This plate closes the top of a camera gimbal's hub, where a crossbar and two fore-and-aft stubs meet round the pan motor. A similar plate lies 32 mm below. Measure from the pan axis.

- Crossbar clamps: x = ±52 and ±67, bosses at y = ±14.5.
- Stub clamps: y = ±52 and ±67, bosses at x = ±15.5.
- Each boss has a 4.4 mm collar, up to 1.3 mm high, that locates the clamp and must stay below the outer face.
- Motor underneath: 63 mm across, four M3 threads on a 30 mm circle at 45 degrees. An 8 mm shaft places it before it is screwed down, so allow 0.5 mm of float.
- Four M3 posts, 5 mm across, stand on top at (±28, ±28) and press down with 45 N.

At worst, one stub twists the hub by 7.9 N m. Keep it light; 600 a year.

The plate has to tie sixteen clamp bosses, a motor and four posts together in one plane. It is flat with many holes, so I laser-cut it from 6061-T6 sheet and anodise it. At 1.5 mm the sheet leaves 0.2 mm over the tallest collar, so the screw heads pull on the plate and not on the collar.

The outline is a cross, 142 mm over its arms, with its inner corners filled out to carry the posts. Metal ends 4 mm beyond the outermost screw centres. Clamp holes are 4.7 mm. The motor's holes are 4.2 mm, which lets an M3 screw shift 0.6 mm while the shaft sets the centre. The 14 mm middle hole clears the shaft.

The stub's twist is the worst load, an estimated 140 MPa against a yield of 240 MPa. That leaves room for a 32 x 21 mm window in each arm and four 17 mm holes round the motor's centre.

The part in CadQuery (millimetres):

```python
"""Hub top plate."""

from math import cos, radians, sin
import cadquery as cq

PLATE = 1.5
EDGE = 4  # screw centre to a plate's edge
ARM_D = 25
BAR_D = 22
M3_CLEAR = 3.4
M3_FLOAT = 4.2  # for the motor's screws, which go in once the shaft has lined it up
CLAMPS = {"Arm": (ARM_D, 31), "Bar": (BAR_D, 29)}
COLLAR_HOLE = 4.7
SIDE = CLAMPS["Arm"][1] / 2 + EDGE  # half width of a plate over an arm's clamps
ACROSS, ALONG = -90, 0  # a clamp's tube runs along the plate's x, or along its y
BASE_PCD = 30
HOLDER_MOUTH = 14
POST_XY = 28
HUB_CLAMPS = (52, 67)
HUB_REACH = HUB_CLAMPS[1] + EDGE


def clamp_screws(clamps):
    """Screw centres of clamps given as (kind, x, y, turn): for each, the one on its -x side and then the one on its +x side."""
    return [
        (x + side * CLAMPS[kind][1] / 2 * cos(radians(turn)), y + side * CLAMPS[kind][1] / 2 * sin(radians(turn)))
        for kind, x, y, turn in clamps
        for side in (-1, 1)
    ]


def bolt_circle(pcd):
    return [(pcd / 2 * cos(radians(a)), pcd / 2 * sin(radians(a))) for a in range(45, 360, 90)]


def quartered(quarter):
    return [(x * c - y * s, x * s + y * c) for c, s in ((1, 0), (0, 1), (-1, 0), (0, -1)) for x, y in quarter]


HUB = [("Bar", s * r, 0, ACROSS) for s in (-1, 1) for r in HUB_CLAMPS] + [("Arm", 0, s * r, ALONG) for s in (-1, 1) for r in HUB_CLAMPS]
POSTS = quartered([(POST_XY, POST_XY)])
BASE_WINDOWS, BASE_WINDOW_D = quartered([(21, 0)]), 17


def hub_plate(windows_at, window_d):
    """The four-armed plate with its clamp holes."""
    corner, window = POST_XY + 5, 32
    waist = HUB_CLAMPS[0] - EDGE
    windows = (
        cq.Workplane("XY")
        .polarArray(HUB_REACH - 6 - window / 2, 0, 360, 4)
        .rect(window, 21)
        .extrude(PLATE)
        .edges("|Z")
        .fillet(4)
    )
    return (
        cq.Workplane("XY")
        .polyline(quartered([(waist, -SIDE), (HUB_REACH, -SIDE), (HUB_REACH, SIDE), (waist, SIDE), (corner, corner)]))
        .close()
        .extrude(PLATE)
        .edges("|Z")
        .fillet(EDGE)
        .cut(windows)
        .pushPoints(windows_at)
        .circle(window_d / 2)
        .cutThruAll()
        .pushPoints(clamp_screws(HUB))
        .circle(COLLAR_HOLE / 2)
        .cutThruAll()
    )


result = (
    hub_plate(BASE_WINDOWS, BASE_WINDOW_D)
    .pushPoints([(0, 0)])
    .circle(HOLDER_MOUTH / 2)
    .cutThruAll()
    .pushPoints(POSTS)
    .circle(M3_CLEAR / 2)
    .cutThruAll()
    .pushPoints(bolt_circle(BASE_PCD))
    .circle(M3_FLOAT / 2)
    .cutThruAll()
)
```
